A ring of 32 mm stainless tube protects the plugs on a buoy's lid from ropes and boots. Eight posts carry it, spaced evenly, and we need the post.

Measure from the lid's axis, with z = 0 on top of the 6 mm stainless base plate that the posts stand on. The post's foot is centred at radius 428 mm. The tube's centreline runs at radius 499 mm and z = 129 mm. Lid nuts stand on an 800 mm circle, 11.25 degrees to each side of every post, and a socket spanner must reach them. Both ends are joined for good.

Someone may put a foot on the ring right over a post: 1,000 N straight down. Sea spray, no paint. With eight to a buoy, the year takes 240.

The post leans outward by 71 mm over a rise of 129 mm, which is 28.8 degrees. A straight piece of bar does that with one mitred cut, so I saw it from flat 316 stainless. It welds to base and ring and needs no paint.

The bar is 50 by 8 mm, with its width along the ring. The nuts stand 78 mm to each side of the post's middle, so 53 mm remains between the bar's edge and a stud's centre for the spanner.

A foot on the ring acts 71 mm outside the post's base: 1,000 N × 71 mm = 71 N·m. Across the 8 mm thickness the section modulus is 533 mm³, which gives 133 MPa if this post carries everything. Annealed 316 yields at about 200 MPa, and the ring passes part of the load on.

The length is 130.9 mm. The square upper end then stops a fraction of a millimetre short of the tube, as a root gap for the weld.

CAD program (build123d, mm):

```python
"""Guard post, drawn upright along its own length from the middle of its foot, with x outward; on the buoy it leans by POST_LEAN towards x.
FLANGE_TOP and GUARD_Z are heights above the hull's rim line, which lies 576 below the top of the base plate."""

from math import atan2, degrees, hypot, radians, tan
from build123d import *

FLANGE_TOP = 557
PLATE = 10
LID_TOP = FLANGE_TOP + PLATE
GUARD_R = 499
GUARD_Z = 705
GUARD_TUBE = 32
GUARD_BASE_T = 6
POST_W = 50
POST_T = 8
POST_FOOT_R = 428
GUARD_PAD_T = 3
GUARD_BASE_TOP = LID_TOP + GUARD_PAD_T + GUARD_BASE_T
POST_LEAN = degrees(atan2(GUARD_R - POST_FOOT_R, GUARD_Z - GUARD_BASE_TOP))
POST_L = round(hypot(GUARD_R - POST_FOOT_R, GUARD_Z - GUARD_BASE_TOP) - GUARD_TUBE / 2 - 0.35, 1)


def tg(angle):
    return tan(radians(angle))


with BuildPart() as p:
    with BuildSketch(Plane.XZ):
        Polygon((-POST_T / 2, -POST_T / 2 * tg(POST_LEAN)), (POST_T / 2, POST_T / 2 * tg(POST_LEAN)), (POST_T / 2, POST_L), (-POST_T / 2, POST_L), align=None)
    extrude(amount=POST_W / 2, both=True)

result = p.part
```
